A moored tide buoy has a flat member under its hull that ties two upright keel plates together and carries the instrument pod and two feet. Datum: buoy axis, x along the keel plates.

- Keel plates: 8 thick, tongues 56 wide pass through at x = ±170, y = 0.
- Two tabs, 6 thick, lie against the tongues at (170, −7) and (−170, 7). Two feet, 6 thick, stand at (15, 190) and (−15, −190). All four run along x, have tenons 24 wide and 5 high, and are joined for good.
- Pod: 254 outside, wall 2. Three tenons of its wall, 24 wide, drop in at 90, 210 and 330 degrees.
- A zinc disc 125 across hangs through the middle and needs open water round it.
- The hull's flat underside above is 408 across.
- On uneven ground each foot may push up with 420 N while the plates hold the middle.
- Sea water; 25 a year.

The feet's push decides the thickness. Each foot bends the ring about the line of the keel plates with 420 × 190 = 80 N m. On that line the tongue slots leave 57 of width on each side. At 6 thick the two sections have 2 × 57 × 6² / 6 = 684 mm³, so the stress is 117 MPa; 4 thick would give 262, over the yield of 205.

It is laser-cut from 316 plate, which welds to its neighbours and stands sea water as long as the zinc protects it; without zinc it would corrode in the narrow gaps round the tongues. The outside is 408, as wide as the hull's flat. The bore of 180 leaves 27.5 of open water round the zinc.

Slots for welded tenons have 0.25 of play on each side. Each tab touches its tongue, so their slots run into one. The pod's slots are looser, 26 × 5, because its tenons are curved and are lowered in blind.

The part in build123d (millimetres):

```python
"""Bottom ring."""

from build123d import *

KEEL_T = 8
PLATE_T = 6  # ring, feet and tabs
FIT = 0.25  # play on each side of a piece that is set in and welded
MOOR_EYE = (170, 12)
TONGUE_W = 56
RING_R, RING_BORE_R = 204, 90
TENON_W = 24
FOOT_X = 15
FOOT_Y = 190
POD_D = 254
POD_WALL = 2
POD_FEET = (90, 210, 330)
POD_SLOT = (TENON_W + 2, 5)
POD_MID_R = (POD_D - POD_WALL) / 2

with BuildPart() as ring:
    with BuildSketch():
        Circle(RING_R)
        Circle(RING_BORE_R, mode=Mode.SUBTRACT)
        with PolarLocations(0, 2):
            with Locations((MOOR_EYE[0], 0)):
                Rectangle(TONGUE_W + 4 * FIT, KEEL_T + 2 * FIT, mode=Mode.SUBTRACT)
            with Locations((MOOR_EYE[0], -(KEEL_T + PLATE_T) / 2), (FOOT_X, FOOT_Y)):
                Rectangle(TENON_W + 2 * FIT, PLATE_T + 2 * FIT, mode=Mode.SUBTRACT)
        with Locations([Rot(0, 0, angle) * Pos(POD_MID_R - FIT, 0) for angle in POD_FEET]):
            RectangleRounded(POD_SLOT[1], POD_SLOT[0], 1, mode=Mode.SUBTRACT)
    extrude(amount=PLATE_T)

result = ring.part
```
